- The plate takes torque from a pulley hub to three clutch shoes hung beneath it, and holds down the pulley's main spring.
- Datum: the hub's shoulder, 34 mm diameter, on which the plate is clamped. Above it the hub is 28 mm with two flats 25.5 mm apart.
- Spring cup: 59 mm diameter, presses up against the plate at the datum with 200 to 250 N. A sliding collar of 46 mm comes up to −1 mm.
- Shoes: outside 32 mm radius, tops at −4.8 mm.
- Pivot pins: 6 mm tails at radius 39 mm, every 120 degrees. Stop pins: 3.5 mm tails at radius 40.5 mm, 96 degrees anticlockwise from each pivot.
- Load: 9 N·m; 500 N outward on each pivot, 10.75 mm below the plate. A ring takes any further pull.
- A pin spanner must hold it; the spring room needs vents.
- Bell around it: 107 mm bore.
- Yearly need: 100,000.

A flat plate cannot serve both levels: the collar rises to −1 mm, while the pins should start close above the shoes. So the centre is raised 3.8 mm. The cup sits under it, and the rim lies 1 mm above the shoes.

Each pivot tips the plate with 500 N × 10.75 mm = 5.4 N·m. At 2.5 mm thickness that gives an estimated 220 MPa in S355, whose yield is 355 MPa.

The plate is blanked, pressed, restruck and trimmed to 95 mm, 6 mm clear of the bell. All holes are pierced afterwards in one stroke, so forming cannot shift them. The centre hole is 28.2 mm with flats 25.7 mm apart, 0.2 mm over the hub. Six 7 mm holes vent the raised centre, and three in the rim take a pin spanner. Tumbling and phosphate finish it.

CAD program (CadQuery, mm):

```python
"""Drive plate. Z = 0 is the underside of the rim; the datum, the hub's shoulder, is at z = DOME_H, 3.8 mm higher."""

from math import acos, cos, radians, sin, degrees
import cadquery as cq

THREAD_D, FLATS = 28, 25.5
PUNCHED_PLAY = 0.2
PLATE_D = 95
PLATE_T = 2.5
PLATE_ROLL = 0.5
DOME_H, DOME_FLAT_R, DOME_BEND, FOOT_BEND = 3.8, 27.3, 6, 0.6
HOLE_D, VENTS, VENT_R, VENT_ANGLE = 7, 6, 23.5, -5
SPANNER_R, SPANNER_ANGLE = 38, 21.5
PIVOT_R = 39
STOP_R = 40.5
STOP_ANGLE = 96
PIVOT_TAIL = 6
STOP_TAIL = 3.5
SHOES = 3
PLATE_HOLES = [(HOLE_D, VENT_R, VENTS, VENT_ANGLE), (HOLE_D, SPANNER_R, SHOES, SPANNER_ANGLE),
               (PIVOT_TAIL, PIVOT_R, SHOES, 0), (STOP_TAIL, STOP_R, SHOES, STOP_ANGLE)]
trimmed = True

slope = degrees(acos(1 - DOME_H / (DOME_BEND + FOOT_BEND)))
run, drop = sin(radians(slope)), 1 - cos(radians(slope))  # of a bend of radius 1
foot_r = DOME_FLAT_R + (DOME_BEND + FOOT_BEND) * run
under_shoulder, under_foot = DOME_BEND - PLATE_T, FOOT_BEND + PLATE_T

plate = (
    cq.Workplane("XZ")
    .moveTo(0, DOME_H)
    .lineTo(DOME_FLAT_R, DOME_H)
    .tangentArcPoint((under_shoulder * run, -under_shoulder * drop))
    .tangentArcPoint((under_foot * run, -under_foot * drop))
    .lineTo(PLATE_D / 2, 0)
    .lineTo(PLATE_D / 2, PLATE_T)
    .lineTo(foot_r, PLATE_T)
    .tangentArcPoint((-FOOT_BEND * run, FOOT_BEND * drop))
    .tangentArcPoint((-DOME_BEND * run, DOME_BEND * drop))
    .lineTo(0, DOME_H + PLATE_T)
    .close()
    .revolve(360, (0, 0, 0), (0, 1, 0))
)
if trimmed:  # the trimming die rolls the rim's upper edge
    plate = plate.edges(cq.selectors.RadiusNthSelector(-1)).edges(">Z").fillet(PLATE_ROLL)

bore = (
    cq.Workplane("XY")
    .circle((THREAD_D + PUNCHED_PLAY) / 2)
    .extrude(DOME_H + PLATE_T)
    .intersect(
        cq.Workplane("XY").box(2 * THREAD_D, FLATS + PUNCHED_PLAY, DOME_H + PLATE_T,
                               centered=(True, True, False))
    )
)
plate = plate.cut(bore)

for d, radius, count, angle in PLATE_HOLES:
    holes = (
        cq.Workplane("XY")
        .polarArray(radius, angle, 360, count)
        .circle(d / 2)
        .extrude(DOME_H + PLATE_T)
    )
    plate = plate.cut(holes)

result = plate
```
